An inline electrical connector lies on the bottom plate of an underwater vehicle, where a diver or fitter mates it by hand. It must not slide or turn while that happens.

1. Connector: a plain cylinder 16 mm across, of hard moulded plastic, resting on the plate.
2. Measured from its cable end, the first 3 mm are bevelled. The plug's locking sleeve, 22 mm across, begins at 36 mm. The plate lies under the connector from 10 mm, where an opening ends, to 32 mm. On one side its edge is 29 mm from the connector's axis.
3. Plate threads: two M5 inserts, 10 mm deep, 21 mm from the cable end and 22 mm to either side of the connector's axis.
4. Load: the push and twist of a hand. The tether's pull goes elsewhere.
5. Sea water and silt; the connector's jacket must not be marked.
6. 60 a year, and the clamp comes off for service.

A soft clamp spares the jacket, so I choose polyethylene, routed from 12 mm sheet. It doesn't corrode and needs no finish.

The shape is an arch with two ears. Its inside follows the 16 mm cylinder over the top half and drops straight down beside it, with 5 mm of material around it. The ears stop 0.5 mm above the plate. The screws close that gap, and so press the arch on the connector before the ears touch down. How well this resists a twist is still to be tested.

Centred on the screws, the clamp covers 15 to 27 mm from the cable end. Lengthwise that stays on the plate and leaves 9 mm to the locking sleeve for fingers. The ears reach 30 mm from the axis, so one juts 1 mm past the plate's side edge. That does no harm, as its 10 mm washer ends at 27 mm.

The ears are 10 mm high: with a 1 mm washer, an M5 x 20 screw reaches 9 mm into its insert. The 5.5 mm holes are drilled on edge in a jig.

The part in build123d (millimetres):

```python
"""Connector clamp.

X runs across from the connector's axis, Y up from the plate, and Z toward the cable end; Z = 0 lies 27 mm from that end.
"""

import math
from build123d import *

CLEAR = {2: 2.4, 3: 3.4, 3.5: 4, 4: 4.5, 5: 5.5, 6: 6.6, 8: 8.5, 10: 10.5}
THICK = 12
INNER_R = 3.5  # routed inside corners
PINCH = 0.5  # gap that a clamp's screws draw shut
LOW_EAR = 10
CONNECTOR_D = 16
CLAMP_BAND = 5
CLAMP_EAR = 8
CONNECTOR_SCREW_DY = 22
Y = Vector(0, 1, 0)
Z = Vector(0, 0, 1)


def at(origin, z_dir=Z, x_dir=None):
    return Plane(origin=origin, x_dir=x_dir, z_dir=z_dir).location


def polar(radius, degrees):
    return radius * math.cos(math.radians(degrees)), radius * math.sin(math.radians(degrees))


def outline(corners):
    """A polygon of (x, y, corner radius)."""
    with BuildSketch() as sketch:
        with BuildLine():
            Polyline([c[:2] for c in corners], close=True)
        make_face()
        for x, y, radius in corners:
            if radius:
                fillet(sketch.vertices().sort_by_distance((x, y, 0))[0], radius)
    return sketch.sketch


def window(x0, x1, y0, y1, radius):
    return outline([(x0, y0, radius), (x1, y0, radius), (x1, y1, radius), (x0, y1, radius)])


def inside_corners(sketch):
    face = sketch.faces()[0]
    return [v for v in sketch.vertices() if sum(face.is_inside(Vector(v) + Vector(*polar(0.1, 15 * k + 7))) for k in range(24)) > 13]


def on_edge(places, height, way=Y):
    """Places in the middle of a clamp's edge."""
    return [at((x, height, THICK / 2), way) for x in places]


d = CONNECTOR_D
axis = CONNECTOR_D / 2
band = CLAMP_BAND
screw = CONNECTOR_SCREW_DY
ear = LOW_EAR

half = screw + CLAMP_EAR
with BuildPart() as part:
    with BuildSketch() as sketch:
        add(outline([(-half, PINCH, 0), (half, PINCH, 0), (half, ear, 2), (-half, ear, 2)]))
        with Locations((0, axis)):
            Circle(d / 2 + band)
        with Locations((0, axis - d / 2)):
            SlotOverall(2 * d, d, rotation=90, mode=Mode.SUBTRACT)
        add(window(-half, half, -d, PINCH, 0), mode=Mode.SUBTRACT)
        fillet(inside_corners(sketch), INNER_R)
    extrude(amount=THICK)
    with Locations(on_edge((-screw, screw), ear)):
        Hole(CLEAR[5] / 2)

result = part.part
```
